A child's thumb rests on this pad to steer a toy by remote control. The pad sits on the stem of an ABS lever, 3.6 × 3.0 mm in section, that ends 13.2 mm above a rocking axis and tilts 8° to either side; a hard push sinks it by 0.1 mm. Below the pad is the case's round land, 9.4 mm above the same axis and 21 mm across its flat top, with a slot of 6.4 × 3.2 mm for the stem; the pad should hide that slot and never scrape the land. It goes on from outside, after the stem has come up through the slot, and mustn't come off in play. The yearly need is 400,000.

I make the pad a disc of 19.4 mm, broad enough for a thumb and to cover the slot at any tilt. ABS moulds well and cements to a lever of the same plastic.

The rim's lower edge sets the height. It sits 11 mm above the axis. At full tilt, the part of it over the edge of the land's flat is at 11 × cos 8° − 9.0 × sin 8° = 9.64 mm. That clears the land by 0.24 mm, or 0.14 mm under a hard push, so the rim can't go much lower.

Under the top, a square-cornered socket 2.8 mm deep takes the stem, with 0.04 mm per side for cement. Its flat sides carry the tilting force, so the joint doesn't rely on the cement alone. The stem's end meets the underside of the top and sets the height.

The rest is hollow, with a top 1.1 mm thick in the middle and a rim of about 1.3 mm, so thick spots don't sink. The top is dished by 0.3 mm to centre the thumb.

CAD program (build123d, mm):

```python
"""Thumb cap. A dished disc, hollow below, with a socket for the lever's stem.

z = 0 is the rim's lower edge, 11 mm above the rocking axis. THUMB_Z and LEVER_TOP are heights over a level 4 mm below that axis.
"""

from build123d import *

THUMB_D = 19.4
THUMB_Z = 15
THUMB_H = 3.6
LEVER_T = 3
LEVER_STEM = 3.6
LEVER_TOP = 17.2


def pad(x0, x1, y0, y1, z, r=0):
    """A rectangle at height z."""
    with BuildSketch(Plane.XY.offset(z)) as sketch:
        with Locations(((x0 + x1) / 2, (y0 + y1) / 2)):
            RectangleRounded(abs(x1 - x0), abs(y1 - y0), r) if r else Rectangle(abs(x1 - x0), abs(y1 - y0))
    return sketch.sketch


r, top, seat = THUMB_D / 2, THUMB_H, LEVER_TOP - THUMB_Z
with BuildPart() as cap:
    with BuildSketch(Plane.XZ):
        with BuildLine():
            Polyline((0, seat), (r - 1.4, seat), (r - 1.3, 0), (r, 0), (r - 0.1, top - 0.6))
            RadiusArc((r - 0.1, top - 0.6), (r - 1, top), -0.8)
            TangentArc((2, top - 0.3), (r - 1, top), tangent=(1, 0))
            Polyline((2, top - 0.3), (0, top - 0.3), (0, seat))
        make_face()
    revolve()
    extrude(pad(-LEVER_STEM / 2 - 1, LEVER_STEM / 2 + 1, -LEVER_T / 2 - 1, LEVER_T / 2 + 1, -0.6), seat + 0.6)
    extrude(pad(-LEVER_STEM / 2 - 0.04, LEVER_STEM / 2 + 0.04, -LEVER_T / 2 - 0.04, LEVER_T / 2 + 0.04, -0.6), seat + 0.6, mode=Mode.SUBTRACT)

result = cap.part
```
